A walking frame's leg extension is a 28 mm tube with a 25.6 mm bore that slides over a 25 mm leg. This collar sits on the extension's top end and guides it on the leg, so that the two aluminium tubes don't rub there. Measured down from that end, the tube has a groove 0.5 mm deep from 5 to 7.5 mm, and a height hole whose edge starts at 15.8 mm and must stay free for a thumb. Above the end there are 18 mm of room at the lowest setting. During assembly the collar has to pass over a plug 25.2 mm across. A snagged foot presses it sideways against the leg with about 180 N. It gets wet and is wiped with disinfectant; 200,000 a year.

Sliding on anodised aluminium in the wet, at this volume, points to injection-moulded nylon, PA6. The guiding is done by a 3 mm lip above the tube's end. Its bore is 25.4 mm: 0.4 mm of play on the leg, and just wide enough for the 25.2 mm plug. Under 180 N the lip sees about 180 / (25.4 × 2.4) = 3 MPa.

The collar snaps on. Inside is a bead that stands 0.45 mm into the tube's outline and drops into the groove. Its lower flank is a long ramp, so it pushes on easily; its upper flank is steep and holds. The bead runs all round, so the collar needs no turning to a place. The seat is 0.1 mm under the tube's diameter and takes out the rattle.

The skirt ends 13 mm down, 2.8 mm above the height hole. Outside, the collar is 32.5 mm across with 1° of draft and a rounded top edge.

CAD program (CadQuery, mm):

```python
"""Collar."""

import cadquery as cq

LEG_D = 25
EXT_D = 28
COLLAR_D, RING_H, LIP = 32.5, 16, 3
PRESS = 0.1
CLEAR = 0.4
RING_LAND = 8
GROOVE_AT = 5
GROOVE_W = 2.5
BEAD_H = 0.45
tube_d = EXT_D
d = COLLAR_D
play = CLEAR

bore, seat, bead, skirt, rim = (LEG_D + play) / 2, (tube_d - PRESS) / 2, tube_d / 2 - BEAD_H, (tube_d + CLEAR) / 2, LIP - RING_H

ring = (
    cq.Workplane("XY", origin=(0, 0, rim))
    .circle(d / 2)
    .extrude(RING_H, taper=1)
    .faces(">Z").edges().fillet(1.2)
)

# lip with a lead-in, seat, bead and skirt
inside = (
    cq.Workplane("XZ")
    .polyline([
        (0, LIP), (bore, LIP), (bore + 0.04, 0.6), (bore + 0.5, 0), (seat, 0), (seat, -GROOVE_AT), (bead, -GROOVE_AT - 0.2),
        (bead, -GROOVE_AT - 0.7), (seat, -GROOVE_AT - GROOVE_W), (skirt, -RING_LAND - 1), (skirt + 0.1, rim), (0, rim),
    ])
    .close()
    .revolve(360, (0, 0), (0, 1))
)

result = ring.cut(inside)
```
